We need 4,000 driven pulleys a year for the tapping drive of a massage chair's roller heads. Each sits on a 12 mm shaft between two cheek plates whose inner faces stand 22 mm to either side of the head's middle plane; the shaft has a flat, 1 mm deep, from 4 to 16 mm on one side of that plane, and the belt, flat, elastic, 12 mm wide and 1.2 mm thick, runs with its middle 3 mm on the other side. A 14 mm pulley at 2,000 turns a minute drives it from 55 mm away, the shaft should make about 700 a minute, and the load is 0.5 N m, with peaks of 0.65 N m, reversing with every tap.

A track of 42 mm gives the wanted speed: 2,000 × 15.2 / 43.2 = 704 turns a minute. Between the flanges it is 13 mm wide for the 12 mm belt, and the 45 mm flanges keep the belt from walking off.

Because the load reverses, the pulley mustn't rely on friction alone. A 24 mm hub stands out on the side of the shaft's flat, with an M5 thread 10 mm from the middle plane. That is the middle of the flat, and the set screw bears on it there. The screw presses toward the shaft's axis, so without friction its only lever is half the width of its flat point, 3.5 / 2 = 1.75 mm. At the peak it has to hold about 0.65 / 0.00175 = 370 N; tightened to 2 N m, it presses with about 2 / (0.2 × 0.005) = 2,000 N.

The bore is 12.04 mm, so the pulley slides along the shaft during assembly. It is 26 mm long in all, from −11 to +15 mm, and clears both cheeks. Aluminium 6061-T6, turned and then cross-tapped, keeps the spinning mass low.

CAD program (build123d, mm):

```python
"""Tap pulley."""

import math
from functools import cache
from build123d import *

SHAFT_D = 12
TAP_PULLEYS = (42, 14)
BELT_SIZE, BELT_X = (12, 1.2), -3  # (width, thickness), and its middle


def outline(corners, z=0, inset=0):
    """The closed wire through rounded corners at height z, drawn in by inset. A radius that finds no room shrinks."""
    if sum(a[0] * b[1] - b[0] * a[1] for a, b in zip(corners, [*corners[1:], corners[0]])) < 0:
        corners = corners[::-1]
    count, points = len(corners), [Vector(c[0], c[1], z) for c in corners]
    ways = [(points[(k + 1) % count] - points[k]).normalized() for k in range(count)]
    turns = [math.atan2(ways[k - 1].cross(ways[k]).Z, ways[k - 1].dot(ways[k])) for k in range(count)]
    tans = [abs(math.tan(t / 2)) for t in turns]

    def fitted(places, radii):
        room = [0.97 * (places[(k + 1) % count] - places[k]).length / max(radii[k] * tans[k] + radii[(k + 1) % count] * tans[(k + 1) % count], 1e-9)
                for k in range(count)]
        return [r * min(1, room[k - 1], room[k]) for k, r in enumerate(radii)]

    radii = fitted(points, [c[2] if len(c) > 2 else 0 for c in corners])
    points = [p + Vector(0, 0, 1).cross(ways[k - 1] + ways[k]) * (inset / (1 + math.cos(turns[k]))) for k, p in enumerate(points)]
    radii = fitted(points, [r and max(r - math.copysign(1, t) * inset, r / 4) for r, t in zip(radii, turns)])
    ends = [(p - ways[k - 1] * (radii[k] * tans[k]), p + ways[k] * (radii[k] * tans[k])) for k, p in enumerate(points)]
    edges = []
    for k, (start, end) in enumerate(ends):
        if radii[k]:
            edges.append(Edge.make_tangent_arc(start, ways[k - 1], end))
        edges.append(Edge.make_line(end, ends[(k + 1) % count][0]))
    return Wire(edges)


def rod(start, end, d):
    way = Vector(end) - Vector(start)
    return Solid.make_cylinder(d / 2, way.length, Plane(start, z_dir=way))


def turned(profile):
    """A body of revolution about z from corners (radius, z)."""
    return Solid.revolve(Face(outline(profile)).rotate(Axis.X, 90), 360, Axis.Z)


def revolved(profile, *cuts):
    with BuildPart() as part:
        add(turned(profile))
        for cut in cuts:
            add(cut, mode=Mode.SUBTRACT)
    return part.part


def pulley_profile(d, bore, hub):
    r, flange = d / 2, 1.5
    near, far = (BELT_X + side * (BELT_SIZE[0] + 1) / 2 for side in (-1, 1))
    low, high = near - flange, far + flange
    return [(bore / 2, low), (r + flange, low), (r + flange, near), (r, near), (r, far), (r + flange, far), (r + flange, high),
            *([(hub / 2, high), (hub / 2, 15), (bore / 2, 15)] if hub else [(bore / 2, high)])]


TAP_PULLEY = pulley_profile(TAP_PULLEYS[0], SHAFT_D + 0.04, 24)


@cache
def make_tap_pulley():
    return revolved(TAP_PULLEY, rod((0, 0, 10), (0, 13, 10), 5))


result = make_tap_pulley()
```
